Last gear of a micro servo: it turns the user's horn and the position sensor. Datum: underside of its wheel on the axis, 0° towards the lead, heights up, mm.

- Driven at 180°, 6.86 away, by a 9-tooth pinion: module 0.392, 25° pressure angle, shift +0.3, from 0 to 4.6. Ratio 2.89.
- Bush above: bore 6.07, outside Ø7.9, from 4.8 to 7.6. Stop blocks hang from a ceiling at 6.4 down to 4.8, faces at ±120.8°. Travel must end at ±100°.
- Below: a Ø2.4 thrust boss at −0.07.
- Sensor shaft: Ø1.5, round to 2.6, then 1.15 across its flat (facing 0°) to 5.2. No play allowed, and no end load on it.
- Horn: 25-tooth Ø5.9 spline, 3.5 deep, above 7.6, with a 2.6 tapping screw.
- Side walls at radius 5.63.
- Loads: 0.29 N m; 24.5 N sideways at 11.5; 50 N down.

Greased; 200,000 a year.

The mesh carries 0.29 / 0.0051 = 57 N on teeth of module 0.392, too much for acetal, so I mould the gear in 30% glass-filled nylon. Its teeth are pitched 26 to the turn and 4.6 wide, with fully rounded roots.

Travel is limited, so three pitches opposite the pinion never mesh. A stop lug fills them over the wheel's full height and goes on up round the bush, from 4.05 to 5.4 radius. It is 41.5° wide, which meets the blocks at 100°. The gate is on its back.

A 6.0 journal runs in the bush under a 3.9 long spline, and an 8.4 shoulder meets the bush's lower end. From below, a ring recess 3 deep leaves a hub with 1.1 of wall round the sensor's shaft and a rim of about 1.2.

The shaft's socket is 0.4 deeper than the shaft reaches, so the hub lands on the thrust boss first. Three crush ribs, 0.05 high, take out the play at the flat. The screw hole stops 0.9 above the socket.

The model, in CadQuery:

```python
"""Output gear. Origin: underside of the wheel."""

import cadquery as cq
from math import atan, cos, degrees, hypot, pi, radians, sin, sqrt, tan

WALL = 1.1
LEAD_IN = 0.3
EDGE_R = 0.2
TOWER_Z = 29.5
RING_Z = 29.7
CEILING_Z = TOWER_Z - 1.0
BUSH_D = 7.9
STOP_GAP = 0.1
DECK_Z = 17.3


class Stage:
    def __init__(self, module, pinion, wheel, pressure_angle, shift, pinion_addendum, pinion_dedendum, wheel_addendum, face):
        self.module, self.pinion, self.wheel = module, pinion, wheel
        self.pressure_angle, self.shift = pressure_angle, shift
        self.pinion_addendum, self.pinion_dedendum = pinion_addendum, pinion_dedendum
        self.wheel_addendum, self.face = wheel_addendum, face


STAGES = [Stage(0.196, 8, 55, 20, 0.55, 0.85, 1.35, 1.05, 0.9),
          Stage(0.245, 12, 44, 20, 0.45, 1.0, 1.2, 0.85, 1.0),
          Stage(0.343, 9, 31, 20, 0.4, 0.95, 1.18, 0.9, 2.1),
          Stage(0.392, 9, 26, 25, 0.3, 0.9, 1.3, 1.1, 4.6)]
BACKLASH, ROOT_CLEARANCE, ROOT_ROUND = 0.1, 0.2, 0.45  # in modules
WHEEL_GAP, END_PLAY = 0.2, 0.07  # between wheels; at each of a shaft's three thrust faces
PIN_CHAMFER = 0.15
*GEAR_Z, GEAR_TOP = [DECK_Z + WHEEL_GAP + sum(stage.face + WHEEL_GAP for stage in STAGES[:k]) for k in range(5)]  # undersides of the four wheels, and of what hangs from the roof
SPLINE_TEETH, SPLINE_D, SPLINE_ROOT_D, SPLINE_LAND, SPLINE_Z = 25, 5.9, 5.5, 0.18, 33.6
JOURNAL_D = 6.0
SHOULDER_D = 8.4
HORN_HOLE_D, HORN_HOLE_DEPTH = 2.1, 5.0  # for a 2.6 tapping screw
LUG_ANGLE = 3 * 360 / STAGES[3].wheel  # three pitches that never mesh
LUG_R = 5.4
RECESS_D, RECESS_DEPTH = 6.6, 3.0
SOCKET_DEPTH, SOCKET_ROUND, SOCKET_GAP, SOCKET_PLAY = 5.2, 2.6, 0.4, 0.02
CRUSH_R, CRUSH_H, CRUSH_PITCH = 0.2, 0.05, 0.8  # the ribs that grip the potentiometer's shaft
POT_SHAFT_D = 1.5
POT_FLAT = 1.15


def polar(radius, angle):
    return radius * cos(radians(angle)), radius * sin(radians(angle))


def socket(diameter, depth, lead_in=LEAD_IN):
    """A blind hole along -z with a chamfered mouth."""
    radius = diameter / 2
    return (
        cq.Workplane("XZ")
        .polyline([(0, 0), (radius + lead_in, 0), (radius, -lead_in), (radius, -depth), (0, -depth)])
        .close()
        .revolve(360, (0, 0, 0), (0, 1, 0))
    )


def involute_teeth(stage, teeth, shift, addendum, dedendum, first):
    """A spur gear's outline with fully rounded roots, the middle of a tooth at the angle first."""
    pressure = radians(stage.pressure_angle)
    base = stage.module * teeth / 2 * cos(pressure)
    root, tip = (stage.module * (teeth / 2 + shift + rise) for rise in (-dedendum, addendum))
    at_base = (pi / 2 + 2 * shift * tan(pressure) - BACKLASH / 2) / teeth + tan(pressure) - pressure
    low, high = (sqrt(max(radius / base, 1) ** 2 - 1) for radius in (root + stage.module * ROOT_ROUND, tip))
    rolls = [low + (high - low) * share for share in (0, 0.3, 0.55, 0.8, 1)]

    def flank(middle, side):
        return [polar(base * hypot(1, roll), middle + side * degrees(at_base - roll + atan(roll))) for roll in rolls]

    outline = cq.Workplane("XY").moveTo(*flank(first, -1)[0])
    for k in range(teeth):
        middle = first + k * 360 / teeth
        rising, falling = flank(middle, -1), flank(middle, 1)
        outline = (
            outline
            .threePointArc(rising[1], rising[2])
            .threePointArc(rising[3], rising[4])
            .threePointArc(polar(tip, middle), falling[4])
            .threePointArc(falling[3], falling[2])
            .threePointArc(falling[1], falling[0])
            .threePointArc(polar(root, middle + 180 / teeth), flank(middle + 360 / teeth, -1)[0])
        )
    return outline.close()


def wheel_outline(stage, toward):
    """The wheel of a stage, a gap pointing toward its pinion."""
    return involute_teeth(stage, stage.wheel, -stage.shift, stage.wheel_addendum, stage.pinion_addendum + ROOT_CLEARANCE, toward + 180 / stage.wheel)


def flatted(diameter, across):
    """A round with one flat, which faces +x."""
    return (
        cq.Sketch()
        .circle(diameter / 2)
        .push([(across, 0)])
        .rect(diameter, diameter, mode="s")
        .reset()
    )


def cylinder(diameter, bottom, top):
    return cq.Workplane("XY", origin=(0, 0, bottom)).circle(diameter / 2).extrude(top - bottom)


wheel_top = STAGES[3].face
shoulder, lug, journal, top = (z - GEAR_Z[3] for z in (GEAR_TOP - END_PLAY, CEILING_Z - STOP_GAP - END_PLAY, RING_Z, SPLINE_Z))

# Wheel, cored from below, with the stop lug that runs round the cover's bush
stop_lug = (
    cq.Workplane("XY")
    .lineTo(*polar(LUG_R, -LUG_ANGLE / 2))
    .threePointArc((LUG_R, 0), polar(LUG_R, LUG_ANGLE / 2))
    .close()
    .extrude(lug)
)
gear = (
    wheel_outline(STAGES[3], 180)
    .extrude(wheel_top)
    .union(stop_lug)
    .cut(cylinder(BUSH_D + 2 * STOP_GAP, wheel_top, lug))
    .cut(cylinder(RECESS_D, 0, RECESS_DEPTH))
    .union(cylinder(POT_SHAFT_D + 2 * WALL, 0, RECESS_DEPTH))
)

# Thrust shoulder and journal
gear = gear.union(cylinder(SHOULDER_D, wheel_top, shoulder)).union(cylinder(JOURNAL_D, wheel_top, journal))

# Spline
gap = 180 / SPLINE_TEETH - degrees(SPLINE_LAND / SPLINE_D)
grooves = cq.Workplane("XY", origin=(0, 0, journal))
for k in range(SPLINE_TEETH):
    middle = k * 360 / SPLINE_TEETH
    grooves = grooves.polyline([
        polar(SPLINE_ROOT_D / 2, middle - gap / 4),
        polar(SPLINE_D / 2, middle - gap),
        polar(JOURNAL_D / 2, middle),
        polar(SPLINE_D / 2, middle + gap),
        polar(SPLINE_ROOT_D / 2, middle + gap / 4),
    ]).close()
spline = (
    cylinder(SPLINE_D, journal, top)
    .faces(">Z")
    .chamfer(EDGE_R)
    .cut(grooves.extrude(top - journal))
)
gear = gear.union(spline).cut(socket(HORN_HOLE_D, HORN_HOLE_DEPTH, EDGE_R).translate((0, 0, top)))

# Socket for the potentiometer's shaft: round at the mouth, flatted beyond, deeper than the shaft reaches.
# Two crush ribs on the flat and one opposite grip the shaft, so that the sensor follows without play
rib_x = POT_FLAT - POT_SHAFT_D / 2 + CRUSH_R - CRUSH_H
section = (
    flatted(POT_SHAFT_D, POT_FLAT)
    .push([(rib_x, -CRUSH_PITCH / 2), (rib_x, CRUSH_PITCH / 2), (CRUSH_H - CRUSH_R - POT_SHAFT_D / 2, 0)])
    .circle(CRUSH_R, mode="s")
    .reset()
)
gear = (
    gear
    .cut(cq.Workplane("XY").placeSketch(section).extrude(SOCKET_DEPTH + SOCKET_GAP))
    .cut(socket(POT_SHAFT_D + SOCKET_PLAY, SOCKET_ROUND + SOCKET_GAP, PIN_CHAMFER).rotate((0, 0, 0), (1, 0, 0), 180))
)

result = gear
```
